Two lift towers travel side by side on separate rails and have to behave as one bridge. Design the member that joins them. Each tower offers a vertical pad, 70 mm wide and 100 mm high, both facing the same way. The pads' centres are 785 mm either side of the machine's middle, at equal height. Each has four M10 threads, at ±17 mm along the machine and ±30 mm in height from its centre. The towers overhang their rails inward; if the rails gave no help, that would put 650 N m of bending in the vertical plane on this member. End stops on the frame begin 837 mm from the middle, and the member passes them. Yearly need: 30.

The moment acts in the vertical plane, so the section should be tall. A mild steel tube 100 mm high, 40 mm deep and with 4 mm walls has a section modulus of about 18,700 mm³ at its screw holes. At 650 N m that gives 35 MPa.

It is sawn to 1,650 mm. That covers both pads and stops 12 mm short of the end stops, enough for a thin plug in each end.

The screws clamp only the wall that lies on the pad, since pulling through both walls would crush the tube. That wall has 12 mm holes, wide for M10, so the towers can settle on their rails before tightening. The outer wall has 18 mm holes in line, through which the 16 mm screw heads and the key pass.

CAD program (OpenSCAD, mm):

```openscad
// Bridge tie.

$fn = 96;

eps = 0.01;
BOTH = [-1, 1];

COUNTERBORE_D = 18;  // for ISO 4762 heads, M10
ONE_WALL = 18;  // a hole this deep opens one wall of a tube
COLUMN_WALL = 4;
BRIDGE_TIE = [40, 100];
BRIDGE_TIE_LENGTH = 1650;
BRIDGE_TIE_Y = 785;
BRIDGE_PAD_SCREWS = [for (y = BOTH * 17, z = BOTH * 30) [y, z]];
BRIDGE_TIE_SCREWS = [for (y = BOTH * BRIDGE_TIE_Y, p = BRIDGE_PAD_SCREWS) [y + p[0], p[1]]];

module rounded_rectangle(w, h, r) {
    offset(r) square([w - 2 * r, h - 2 * r], center = true);
}

// A length of hollow section along Y.
module tube(w, h, wall, length) {
    rotate([90, 0, 0])
        linear_extrude(length, center = true)
            difference() {
                rounded_rectangle(w, h, 2 * wall);
                rounded_rectangle(w - 2 * wall, h - 2 * wall, wall);
            }
}

// Holes from the face at x inwards, at points (y, z). A thread is a hole of its major diameter.
module holes(x, points, d, depth) {
    for (p = points)
        translate([x, p[0], p[1]])
            rotate([0, x > 0 ? -90 : 90, 0])
                translate([0, 0, -eps])
                    cylinder(d = d, h = depth + eps);
}

module bridge_tie() {
    difference() {
        tube(BRIDGE_TIE[0], BRIDGE_TIE[1], COLUMN_WALL, BRIDGE_TIE_LENGTH);
        holes(BRIDGE_TIE[0] / 2, BRIDGE_TIE_SCREWS, 12, ONE_WALL);
        holes(-BRIDGE_TIE[0] / 2, BRIDGE_TIE_SCREWS, COUNTERBORE_D, ONE_WALL);
    }
}

bridge_tie();
```
